- A fingertip presses this button to open a spring-closed pinch valve by hand, so that a tube can be laid in.
- It sits on the front end of a 3 mm steel pin. Measured forward from the valve's mounting face, the pin ends at 27 mm, and pressing moves it back 3 mm.
- The valve body in front of the mounting face has a groove, 6.6 mm wide, centred on the pin. The groove's floor is at 17 mm and its rim at 20 mm. The button must touch neither floor nor rim at full travel.
- The spring resists with 9.7 N at first and 13 N at the end.
- Operators wear gloves and wipe the instrument with 70% ethanol.
- Needed: 200 a year.

A small round part with one blind bore is quickest turned from bar. Acetal stands the ethanol and has enough give to be pressed onto a steel pin: the bore is 2.95 mm for a 3 mm pin.

The bore is 6.5 mm deep and bottoms on the pin's end. The finger's 13 N therefore goes straight into the pin and does not work the press fit along it. In front of the pin 1.5 mm of acetal remains.

When pressed, the 6 mm neck enters the 6.6 mm groove with 0.3 mm a side. It ends at 20.5 mm, so after 3 mm of travel it is still 0.5 mm off the floor. The cap is wider, 10 mm, to give a gloved fingertip a face to press. Its underside starts at 24.5 mm and stops 1.5 mm short of the rim. A 0.6 mm chamfer takes the sharp edge off the front.

CAD program (CadQuery, mm):

```python
"""Valve button. z = 0 is the cap's front, 28.5 mm in front of the valve's mounting face at rest; z points forward."""

import cadquery as cq

PINCH_AT = 11
PINCHER_T = 4
PUSH_TOP = 28.5
PUSH_L = 8
PUSH_CAP = (10, 4)
PUSH_NECK = 6
PUSH_PIN = 20
PUSH_BORE = PINCH_AT - PINCHER_T + PUSH_PIN - PUSH_TOP + PUSH_L  # the button bottoms on the pin

button = (
    cq.Workplane("XY")
    .circle(PUSH_CAP[0] / 2)
    .extrude(-PUSH_CAP[1])
    .faces(">Z")
    .edges()
    .chamfer(0.6)
    .faces("<Z")
    .workplane()
    .circle(PUSH_NECK / 2)
    .extrude(PUSH_L - PUSH_CAP[1])
    .faces("<Z")
    .workplane()
    .hole(2 * 1.475, PUSH_BORE)
)

result = button
```
